A small drone weighing about 153 g stands on two of these at the front and on a skid at the tail. Measured in mm from the rotor axis at the pod's floor, x outward along the arm, z up:

- Pod floor: flat at z 0, out to x 14.3 within y ±3.6, but for a recess 3.2 across at (13.1, 0). In it sits a screw that joins the pod's shells; the leg covers it.
- Two holes, 1.36 across and 5.5 deep, at (11.5, ±6.1), in bosses 3.8 across.
- The ground is at z −30.5.
- Worst load: a 1 m fall onto one leg, taken as 150 N upward at the foot.
- The foot should stand nearer the rotor axis than the holes do, to limit bending in the arm.
- Replaceable by a repair desk with a screwdriver.
- Used on hard floors and dry ground.
- 100,000 a year.

The leg starts under the holes at x 11.5 and curves inward, so that its foot stands 3 to 7 mm from the rotor axis. The root is 6.8 × 7.2 mm and the foot 3.7 × 5 mm. Two ears, 2.8 mm thick, take a 1.7 × 7 screw each, which leaves 4.2 mm of thread in the pod.

The curve puts bending into it. About 10 mm below the root the 150 N acts 5.5 mm off centre: 150 × 5.5 / 39 + 150 / 26 = 27 MPa. ABS yields at around 40 MPa, so it should hold; a drop test must confirm it.

A solid root would sink and cool slowly in the mould. A tapered pocket, 19 mm deep from the top, leaves walls of little more than 1 mm there. Leg, pocket and screw holes all draw along the length, so the mould needs no slides.

CAD program (CadQuery, mm):

```python
"""Leg. x is measured from the screw holes, 11.5 mm outward of the rotor axis; z 0 is the pod's floor."""

import cadquery as cq

LEG_H = 30.5
WALL = 1.0
LARGE_CLEAR = 0.95
EAR_Y = 6.1
EAR_R = 2.4
EAR_T = 2.8
LEG = dict(height=LEG_H, outer=(2.9, 0.8, -4.6), inner=(-3.9, -4.9, -8.3), pocket=19)
LEG_ROOT_W, LEG_TIP_W = 7.2, 5


def leg_curve(xs, height):
    return [(x, -z) for x, z in zip(xs, (EAR_T, (height + EAR_T) / 2, height))]


def leg_pocket(height, outer, inner, pocket):
    """The core that hollows a leg from its root."""
    curve = cq.Edge.makeThreePointArc(*[cq.Vector(x, 0, z) for x, z in leg_curve(outer, height)])
    points = [curve.positionAt(n / 40) for n in range(41)]
    sections = []
    for k in range(4):
        z = 0.5 - (pocket + 0.5) * k / 3
        x1 = min(points, key=lambda p: abs(p.z - z)).x - 1.25 - 0.1 * k
        x0, half = inner[0] + WALL + 0.15 + 0.1 * k, (LEG_ROOT_W + (LEG_ROOT_W - LEG_TIP_W) * z / height) / 2 - WALL - 0.1
        corners = [(x0, -half, z), (x1, -half, z), (x1, half, z), (x0, half, z)]
        sections.append(cq.Wire.makePolygon([cq.Vector(*p) for p in corners], close=True))
    return cq.Workplane(obj=cq.Solid.makeLoft(sections, True))


def curved_leg(height, outer, inner, pocket):
    back, front = leg_curve(outer, height), leg_curve(inner, height)
    side = (
        cq.Workplane("XZ")
        .moveTo(outer[0], 0)
        .lineTo(*back[0])
        .threePointArc(back[1], back[2])
        .lineTo(*front[2])
        .threePointArc(front[1], front[0])
        .lineTo(inner[0], 0)
        .close()
        .extrude(LEG_ROOT_W, both=True)
    )
    taper = (
        cq.Workplane("YZ")
        .polyline([(-LEG_ROOT_W / 2, 0), (-LEG_TIP_W / 2, -height), (LEG_TIP_W / 2, -height), (LEG_ROOT_W / 2, 0)])
        .close()
        .extrude(20, both=True)
    )
    leg = (
        side.intersect(taper)
        .edges()
        .filter(lambda e: e.Length() > height * 0.8)
        .sort(lambda e: e.Center().x)[-2:]
        .chamfer(0.7)
    )
    ears = (
        cq.Workplane("XY")
        .slot2D(2 * EAR_Y + 2 * EAR_R, 2 * EAR_R, 90)
        .pushPoints([(0, EAR_Y), (0, -EAR_Y)])
        .circle(LARGE_CLEAR)
        .extrude(-EAR_T)
    )
    return leg.union(ears).cut(leg_pocket(height, outer, inner, pocket))


result = curved_leg(**LEG)
```
